Eighteen spring arms, cut from one 0.6 mm steel strip, press cover film onto a row of wheels with up to 5 N each, and the strip must be held flat on its bar so that every arm presses alike. The bar is 16 mm wide and lies between plates 330 mm apart; from its middle, its M3 threads are on the centre line at y = -146, -79, -12, 55 and 122, the strip covers y = -158 to 134, and the wheels push the arms up 48 mm in front of the screws. One goes into each of 150 machines a year.

The arms lever the strip up about the bar's rear edge, 8 mm behind the screws. Each 5 N at the tip becomes 5 x 56 / 8 = 35 N of pull, 630 N in all, or 126 N a screw. The screws bear that easily; the strip between them, 67 mm apart, is what would lift.

A flat bar over the whole strip prevents it. In 6061, 16 x 4 mm, it bows between two screws by about 2.2 x 67⁴ / (384 x 69,000 x 85) = 0.02 mm, too little to change an arm's pressure. At 1 mm thick it would bow 64 times as far.

It is 292 mm long, as the strip is, so the outermost arms are held like the rest. Flat bar comes in this section, so it is only sawn, drilled 3.4 mm in a jig and anodised.

CAD program (build123d, mm):

```python
"""Rear comb clamp."""

from functools import cache
from build123d import *

UP = (0, 0, 1)
CLEARANCE = {2: 2.4, 3: 3.4, 4: 4.5, 5: 5.5}
SIDE_TAPES, REAR_TAPES = (8,) * 32, (8,) * 7 + (12,) * 7 + (16, 16, 24, 24)
LANES_MID = {SIDE_TAPES: 0, REAR_TAPES: -12}  # the rear tapes pass beside the upward camera
RIB = 4
BAR_W = 16
COMB_CLAMP_T = 4


def facing(point, way, across=None):
    """A place whose z axis points along way."""
    return Location(Plane(point, z_dir=way, x_dir=across) if across else Plane(point, z_dir=way))


def on_z(z, points, way=UP):
    return [facing((x, y, z), way) for x, y in points]


def span(size, middle=0):
    return middle - size / 2, middle + size / 2


def row(count, pitch, middle=0):
    return [middle + (k - (count - 1) / 2) * pitch for k in range(count)]


def block(x, y, z, mode=Mode.ADD):
    with Locations((sum(x) / 2, sum(y) / 2, sum(z) / 2)):
        Box(abs(x[1] - x[0]), abs(y[1] - y[0]), abs(z[1] - z[0]), mode=mode)


def drill(places, d, depth):
    with Locations(*places):
        Cylinder(d / 2, depth, align=(Align.CENTER, Align.CENTER, Align.MAX), mode=Mode.SUBTRACT)


def lanes_width(tapes):
    return sum(w + RIB for w in tapes)


def comb_screws(tapes):
    return [(0, y) for y in row(5, lanes_width(tapes) / 4 - 6, LANES_MID[tapes])]


def comb_clamp(tapes):
    with BuildPart() as clamp:
        block(span(BAR_W), span(lanes_width(tapes), LANES_MID[tapes]), (0, COMB_CLAMP_T))
        drill(on_z(COMB_CLAMP_T, comb_screws(tapes)), CLEARANCE[3], COMB_CLAMP_T)
    return clamp.part


@cache
def make_rear_comb_clamp():
    return comb_clamp(REAR_TAPES)


result = make_rear_comb_clamp()
```
